A sprung plate slides up and down in front of a fixed steel wall, and this piece ends its stroke both ways. Taking the wall's face as datum, the plate lies from 16 to 28 mm out. It has an upright slot, 14.5 wide and 32 long with round ends, and must travel 18 mm in all. The wall is 3 mm thick with a 6.6 mm hole at the piece's axis. Behind it there are 5 mm to a battery case.

Nothing may stand out beyond the plate's outer face. When the whole robot rests on one wheel, up to 450 N bears on a single piece, across its axis. The space is dry but dusty. We fit four to a robot, so 1,200 a year.

A slot 32 mm long and a travel of 18 mm leave 14 mm for the diameter. That also gives 0.25 mm of play on each side. At 26 mm long, the block overlaps the plate by 10 mm and ends 2 mm inside its outer face.

The load sits about 21 mm from the wall, so the foot sees 450 × 21 = 9,450 N mm. In the tube section, 14 mm outside and 6 inside, that is only 36 MPa. What matters is that the joint doesn't open, and the broad, square foot lets one M6 screw hold it shut.

The screw comes from behind the wall, where a low head fits in the 5 mm. The thread is 12 mm deep, and its 5 mm core hole runs right through. Free-cutting steel suits a small piece that is turned from bar, parted off, faced and tapped. Zinc plating keeps rust off, and both ends have a 0.3 mm edge break.

CAD program (build123d, mm):

```python
"""Limit block."""

from build123d import *

PITCH = {3: 0.5, 4: 0.7, 5: 0.8, 6: 1, 8: 1.25}
EDGE_BREAK = 0.3
LIMIT_D = 14
SLEEVE_L = 26
SPRING_POST_DEPTH = 12
UP = (Align.CENTER, Align.CENTER, Align.MIN)


def sleeve(d, bore, length):
    with BuildPart() as ring:
        Cylinder(d / 2, length, align=UP)
        chamfer(ring.edges().filter_by(GeomType.CIRCLE), EDGE_BREAK)
        Hole(bore / 2)
    return ring.part


d = LIMIT_D

with BuildPart() as pin:
    add(sleeve(d, 6 - PITCH[6], SLEEVE_L))
    Cylinder(6 / 2, SPRING_POST_DEPTH, align=UP, mode=Mode.SUBTRACT)

result = pin.part
```
